Behind and under the seat of an open one-man jet pod, the cockpit needs a lining that keeps rain out of the hull; nobody steps on it, it stands in sun and rain, and twelve are needed a year. With x right, y aft and z up from the floor at the pod's centre, it continues the front lining at y 60, where the floor lies at z 650 on the centreline, meets the decks at z 1000 with a half width of 325 mm at y 60 narrowing to 255 at y 803, and ends on a conical rear panel about the pod's axis, of radius 690 at z 790 and 847 at z 1000. Two seat struts of 32 mm diameter pass upright through it at x ±186, y 95, each in a rubber sleeve about 3 mm thick.

A lining that carries no foot can be thin: 2 mm of ASA, which stands sun and rain without paint. It is vacuum-formed, since one mould suits twelve a year.

The side walls lean 3°, so the part leaves its mould. They run into the floor through a broad, rounded corner, which also leaves no crease to hold dirt.

The floor climbs from z 650 at the front joint to z 790 near the rear panel, about 12.5° on average. Rain therefore runs forward instead of standing behind the seat.

The front edge is cut 0.09 mm short of the joint, half a glue line. The rear edge follows the panel's cone, and the top is cut level at z 1000 under the decks. Two 38 mm holes leave 3 mm round each strut for its rubber sleeve.

CAD program (FreeCAD, mm):

```python
"""Rear tub."""

import math
import FreeCAD as App
import Part
from FreeCAD import Vector

SIDES = (1, -1)  # right, left
FRONT, REAR = -1, 1
DECK_Z = 1100
RIM_Z = 1000  # seam between the decks and what lies under them
TUB_DRAFT = 3
SEAM = 0.18  # the glue line between two formed panels
RIM_FOOT_Z = 600
TUB_WALL = {FRONT: 2.5, REAR: 2}  # the rider steps in the front length
TUB_SEAM_Y = 60  # the tub is formed in two lengths
TUB_WIDTH = ((-750, 401), (803, 255))  # y, half width at the rim
TUB_ROWS = ((-560, 460, 230, 2.1), (-255, 584, 200, 2.5), (200, 672, 160, 2.9), (690, 790, 160, 2.4))  # y, floor, height and fullness of the corner
TUB_STRUT_HOLE = 38
PANEL_FOOT, PANEL_TOP_R = (690, 790), 847  # radius and height at which the rear panel meets the floor; its radius at the rim
CROSS_Y = {FRONT: -255, REAR: 95}
STRUT_X = 186
PAN_Z = 880


def sin(a):
    return math.sin(math.radians(a))


def cos(a):
    return math.cos(math.radians(a))


def tan(a):
    return math.tan(math.radians(a))


def steps(a, b, count):
    return [a + (b - a) * k / count for k in range(count + 1)]


def blend(rows, at, column=1):
    """The smooth curve through the rows, read at one place."""
    return sum(r[column] * math.prod((at - o[0]) / (r[0] - o[0]) for o in rows if o is not r) for r in rows)


def slab(x=(-1000, 1000), y=(-1000, 1000), z=(-1000, 1200)):
    return Part.makeBox(x[1] - x[0], y[1] - y[0], z[1] - z[0], Vector(x[0], y[0], z[0]))


def holes(shape, places, d, depth, proud=0):
    """Drills down from each place, starting proud of it."""
    for p in places:
        shape = shape.cut(Part.makeCylinder(d / 2, depth + proud, p - Vector(0, 0, depth)))
    return shape


def tub_point(y, u, depth=0):
    """A point of the tub, depth behind its cockpit face: u is 0 on the keel, 1 where the corner meets the wall, 2 at deck height."""
    def face(y, u):
        floor, high, n = (blend(TUB_ROWS, y, k) for k in (1, 2, 3))
        a = 90 * min(abs(u), 1)
        reach = (sin(a) ** n + abs(cos(a)) ** n) ** (-1 / n)
        z = floor + high * (1 - reach * cos(a)) + max(abs(u) - 1, 0) * (DECK_Z - floor - high)
        return Vector(math.copysign(reach * sin(a), u) * (blend(TUB_WIDTH, y) - (RIM_Z - z) * tan(TUB_DRAFT)), y, z)
    across = face(y, u + 0.001) - face(y, u - 0.001)
    across.normalize()
    out = Vector(across.z, 0, -across.x)
    slope = (face(y + 0.5, u) - face(y - 0.5, u)).dot(out)
    return face(y, u) + out * (depth * math.hypot(1, slope))


TUB_ACROSS = [-2, -1.7, -1.45, -1.25, -1.1, *steps(-1, 1, 28), 1.1, 1.25, 1.45, 1.7, 2]


def tub_body(depth=0):
    """The room of the cockpit, grown by depth."""
    run = [0.0]
    for a, b in zip(TUB_ACROSS, TUB_ACROSS[1:]):
        run.append(run[-1] + (tub_point(0, b) - tub_point(0, a)).Length)
    wires = []
    for y in steps(-780, 830, 14):
        points = [tub_point(y, u, depth) for u in TUB_ACROSS]
        curve = Part.BSplineCurve()
        curve.interpolate(Points=points, Parameters=run)
        wires.append(Part.Wire([curve.toShape(), Part.LineSegment(points[-1], points[0]).toShape()]))
    return Part.makeLoft(wires, True, False, False, 8)


def panel_radius(z, depth=0):
    slope = (PANEL_TOP_R - PANEL_FOOT[0]) / (RIM_Z - PANEL_FOOT[1])
    return PANEL_FOOT[0] + (z - PANEL_FOOT[1]) * slope + depth * math.hypot(1, slope)


def panel_body(depth=0):
    """The cone of the rear panel as a solid, depth behind its cockpit face."""
    return Part.makeCone(panel_radius(RIM_FOOT_Z, depth), panel_radius(DECK_Z, depth), DECK_Z - RIM_FOOT_Z, Vector(0, 0, RIM_FOOT_Z))


def make_rear_tub():
    part = tub_body(TUB_WALL[REAR])
    part = part.common(slab(y=(TUB_SEAM_Y + SEAM / 2, 1000), z=(0, RIM_Z)))
    part = part.cut(tub_body())
    part = part.common(panel_body())
    return holes(part, [Vector(side * STRUT_X, CROSS_Y[REAR], PAN_Z) for side in SIDES], TUB_STRUT_HOLE, PAN_Z)


result = make_rear_tub()
Part.show(result)
```
